A gear motor's belt pulley needs support at its free end, so that the belt doesn't load the gearbox from one side. Design the pin that joins the pulley to a small bearing. The pulley has a 6 H7 bore, and its end face lies 6 mm behind the bearing's front face. The bearing is a 696: bore 6 mm, width 5 mm, inner ring 8.9 mm across. The motor's own shaft fills the pulley's bore from the other side, up to 12 mm behind the bearing's front face, and the pin should also set how far the pulley slides onto it. The belt pulls with at most 100 N. Pulley, pin and bearing are joined on the bench and later removed as one, in a housing that may get damp. Ten a year.

Three diameters on one 12 mm long pin do the job. The front 5 mm is the bearing's journal at 6.005 mm, a light press fit. A collar 1 mm long and 8 mm across follows. The last 6 mm is 6.02 mm in diameter and is pressed firmly into the pulley's 6 H7 bore.

Pulley and inner ring are both pressed up to the collar, so their distance is turned in and needs no measuring. At 8 mm the collar stays inside the 8.9 mm inner ring and clear of the bearing's seal. The pin's rear end meets the motor shaft and so stops the pulley.

If the bearing takes all 100 N, the arm from its middle to the pulley's face is 3.5 mm: 350 N mm, or 17 MPa in a 6 mm section. Free-cutting 303 stainless carries that easily and resists damp. Both ends have 0.4 mm chamfers to start the press fits.

The part in OpenSCAD (millimetres):

```openscad
// Pulley pin.

$fn = 96;

B608_WIDTH = 7;
B696_WIDTH = 5;
PULLEY_HUB_L = 7.5;
PULLEY_FLANGE_T = 1.2;
PULLEY_FACE = 10.3;
PULLEY_L = PULLEY_HUB_L + 2 * PULLEY_FLANGE_T + PULLEY_FACE;
STUB_SEAT_D = 6.02;
STUB_JOURNAL_D = 6.005;
STUB_COLLAR_D = 8;
MOTOR_SHAFT_L = 21;
HOUSING_Y = 23;
HOUSING_L = 33;
HOUSING_FLOOR = 9;
LEAD_IN = 0.4;
PLATE_Y = HOUSING_Y + HOUSING_L;
MOTOR_WALL = 4;
FRONT_BEARING_Y = HOUSING_Y + HOUSING_FLOOR - B608_WIDTH;
SHIM_T = 1;
HUB_Y = FRONT_BEARING_Y + B608_WIDTH + SHIM_T + PULLEY_L;
MOTOR_Y = PLATE_Y + MOTOR_WALL;
STUB_Y = HOUSING_Y + HOUSING_FLOOR - B696_WIDTH;
STUB_SHOULDER = HUB_Y - PULLEY_L - STUB_Y;
STUB_L = MOTOR_Y - MOTOR_SHAFT_L - STUB_Y;  // its end stops the pulley on the motor's shaft

module stub() {
    rotate_extrude()
        polygon([
            [0, 0],
            [STUB_JOURNAL_D / 2 - LEAD_IN, 0],
            [STUB_JOURNAL_D / 2, LEAD_IN],
            [STUB_JOURNAL_D / 2, B696_WIDTH],
            [STUB_COLLAR_D / 2, B696_WIDTH],
            [STUB_COLLAR_D / 2, STUB_SHOULDER],
            [STUB_SEAT_D / 2, STUB_SHOULDER],
            [STUB_SEAT_D / 2, STUB_L - LEAD_IN],
            [STUB_SEAT_D / 2 - LEAD_IN, STUB_L],
            [0, STUB_L]
        ]);
}

stub();
```
